Two ball bearings, 22 mm outside, carry a small pinion shaft in a robot wrist. This piece holds them in the wrist body and lets the fitter set the gear backlash, then lock it.

Distances run forward from the body's rear face, in mm. The body has a 26 hole, 22.5 deep, whose axis lies 0.4 to one side of the line between gear and pinion centres. The bearings fill 20.5 of length, from 0.2 behind the face to 20.3 ahead of it. The pinion, 20 across, must pass through from behind. A flat cap, screwed on the rear face, will press on this piece and keep the bearings in.

Teeth push with 296 N, 28.5 ahead of the face. The centre distance, nominally 45, needs at least 0.3 of adjustment each way. Plan for 600 a year.

The bearings need to move a few tenths toward the gear and then stand firm. A bush with its bore 0.4 mm off centre does that by being turned. In the middle position it cancels the hole's 0.4 mm offset. A quarter turn either way changes the centre distance by 0.4 mm, which shifts the backlash by about 0.4 × 2 × tan 20° = 0.29 mm.

It is turned from C45 bar to 25.96 mm, so it slides round in the hole, and the offset bore is made on the mill. The thinnest wall is 1.6 mm, backed all round by the body.

The 22 mm bore is 20.6 mm deep and leaves the bearings 0.1 mm of float. At its front a lip of 20.5 mm stops them and still lets the pinion through. The bush is 22.7 mm long and stands 0.2 mm proud, so the cap clamps it before touching the body. Two notches in the rear face, 3 mm wide, take the setting key.

The model, in build123d:

```python
"""Eccentric bush, built about its own outside axis. z runs forward, and the body's rear face lies at z = -68."""

from build123d import *

SLIP = 0.04
BREAK = 0.5
CASTING_REAR = -68  # the body's rear face
SMALL_D = 22
SMALL_W = 6
SPACER_L, END_FLOAT = 8.5, 0.1
PINION_SEAT = 2 * SMALL_W + SPACER_L + END_FLOAT
ECCENTRIC_D, THROW, ECCENTRIC_FRONT, ECCENTRIC_LIP_D = 26, 0.4, -45.5, 20.5  # turning it moves the pinion into the mesh
ECCENTRIC_REAR, NOTCH_W, NOTCH_DEPTH = CASTING_REAR - 0.2, 3, 1.5  # it stands proud, so that the cap clamps it; two notches take the key


def C(size=BREAK):
    """A chamfer on a corner of a half section."""
    return "chamfer", size


def half_section(*corners):
    """The face to revolve: corners are (diameter, z), with C() where the edge is broken."""
    with BuildSketch() as sketch:
        with BuildLine():
            Polyline([(d / 2, z) for d, z, *_ in corners], close=True)
        make_face()
        for d, z, (kind, size) in (corner for corner in corners if len(corner) == 3):
            vertex = sketch.vertices().sort_by_distance((d / 2, z, 0))[0]
            chamfer(vertex, size) if kind == "chamfer" else fillet(vertex, size)
    return Plane.XZ * sketch.sketch


def from_behind(points):
    return [Location(point, (180, 0, 0)) for point in points]


class Bored(BasePartObject):
    """A plain or flat-bottomed hole down from the current locations."""

    def __init__(self, d, depth):
        super().__init__(Solid.make_cylinder(d / 2, depth, Plane((0, 0, -depth))), mode=Mode.SUBTRACT)


def eccentric_blank():
    with BuildPart() as blank:
        outside = ECCENTRIC_D - SLIP
        revolve(half_section((0, ECCENTRIC_FRONT), (outside, ECCENTRIC_FRONT, C()), (outside, ECCENTRIC_REAR), (0, ECCENTRIC_REAR)), Axis.Z)
    return blank.part


with BuildPart() as bush:
    add(eccentric_blank())
    with Locations(from_behind([(0, -THROW, ECCENTRIC_REAR)])):
        CounterSinkHole(SMALL_D / 2, SMALL_D / 2 + 0.3, PINION_SEAT, 90)
        Bored(ECCENTRIC_LIP_D, ECCENTRIC_FRONT - ECCENTRIC_REAR)
    with Locations((0, 0, ECCENTRIC_REAR)):
        Box(ECCENTRIC_D, NOTCH_W, 2 * NOTCH_DEPTH, mode=Mode.SUBTRACT)

result = bush.part
```
